A rubber damper at the rear of a camera pod needs a small holder on top of a side plate. Take the damper's axis as the datum, x outward, y rearward.

The side plate runs from x 0 to 6. Its top has a recess 19.4 mm long, centred on the damper, with M2 threads at (3, ±6.5). Between the threads a slot 9 mm long, also centred on the damper, goes 6.2 mm deeper through the plate's full thickness: it gives room to the damper's 8 mm flange and its screw under the holder. The damper has a 6 mm neck with a groove 2 mm high, and is buttoned in by hand.

The holder is lifted out upward together with the pod, through an opening in the arm above. On the outer side the opening's edge runs from (0, 14) to (8, 4.3). The other side of the drone is the mirror image, and I want one part number for both. The rubber brings 3 N, a crash a sharp pull. 600 a year.

The damper's groove sets the thickness, 2 mm, and its neck the 6 mm hole. The load is small, so 5052 sheet is enough, laser cut. The two screw holes lie about 1 mm from the edge and are drilled afterwards.

The damper's axis lies on the side plate's inner face, so the seat overhangs inward by 4.5 mm, which leaves a 1.5 mm ring round the hole. Outward it ends flush with the plate. At 19 mm long it drops into the recess with 0.2 mm at each end.

The outer corners are cut off to pass the arm's slanting edge when the pod is lifted out. Only one corner needs this on each side of the drone. Cutting both makes the seat symmetrical, so a half turn fits it to the other side.

CAD program (OpenSCAD, mm):

```openscad
// Damper seat.

$fn = 96;

eps = 0.01;

SIDE_X = 19;
SIDE_T = 6;
SCREW_X = SIDE_X + SIDE_T / 2;
M2_CLEAR = 2.2;
REAR_DAMPER = [19, 15, 54];
DAMPER_NECK = 6;
DAMPER_GROOVE = 2;
SEAT_SCREW_Y = 6.5;
SEAT_HALF = [[-4.5, 4.5], [0, 9.5], [3.3, 9.5], [6, 6.2]];  // its outer corners pass the rear arm when the pod is lifted out

// A closed outline through the corners, each rounded by the common radius.
module outline(corners, radius) {
    offset(r = radius)
        offset(delta = -radius)
            polygon(corners);
}

SEAT_HOLES = [for (s = [-1, 1]) [SCREW_X - REAR_DAMPER[0], s * SEAT_SCREW_Y]];

module seat_outline() {
    outline(concat(
        SEAT_HALF,
        [for (i = [len(SEAT_HALF) - 1 : -1 : 0]) [SEAT_HALF[i][0], -SEAT_HALF[i][1]]]
    ), 1);
}

module hole(r) {
    translate([0, 0, -eps])
        cylinder(r = r, h = DAMPER_GROOVE + 2 * eps);
}

module seat() {
    difference() {
        linear_extrude(height = DAMPER_GROOVE)
            seat_outline();
        hole(DAMPER_NECK / 2);
        for (p = SEAT_HOLES)
            translate(p)
                hole(M2_CLEAR / 2);
    }
}

seat();
```
